A lawn tractor's two footboards need a common support across its frame. The frame's two steel rails are 30 mm wide, with inner faces 160 mm either side of the centre line. The footboards' undersides lie 12 mm above the rails' top faces and reach out to a folded edge, whose inner face is 417 mm from the centre line. A driver stepping up puts 1,000 N on one side, centred 320 mm out. A belt guide hangs below on two M5 screws, 152 mm right and 17 mm left of centre, and a 4 mm lug for a light return spring is welded underneath, 261 mm to the right. It gets wet and muddy. We need 20,000 a year, and nothing can be machined after the frame is welded.

The 12 mm between rails and footboards can be filled by one solid flat bar, so no brackets are needed. It is 30 mm wide and 820 mm long, which leaves 7 mm to the folded edge at each end.

The foot's load acts 130 mm outside the rail and gives 130 N·m. The weakest place is the right-hand M5 hole, just inside the rail, where 25 mm of width remains: 25 × 12²/6 = 600 mm³. With the full moment there, the stress would be about 217 MPa. S355 carries that with a factor of 1.6, even if the footboards' own fixings take nothing.

The bar is sawn to length. Both M5 threads run through the full 12 mm and are tapped before welding, then masked while the frame is powder coated.

The model, in CadQuery:

```python
"""Footboard bar."""

import cadquery as cq

RAIL_TOP = 385
BRACKET_T = 3
FLOOR_Z = 400
BOARD_Y = 420
BAR_W = 30
GUIDE_Y = (-140, 5)

result = (
    cq.Workplane("XY")
    .box(BAR_W, 2 * (BOARD_Y - 10), FLOOR_Z - BRACKET_T - RAIL_TOP, centered=(True, True, False))
    .faces(">Z")
    .workplane(origin=(0, 0, 0))
    .pushPoints([(0, GUIDE_Y[0] - 12), (0, GUIDE_Y[1] + 12)])
    .hole(5)
)
```
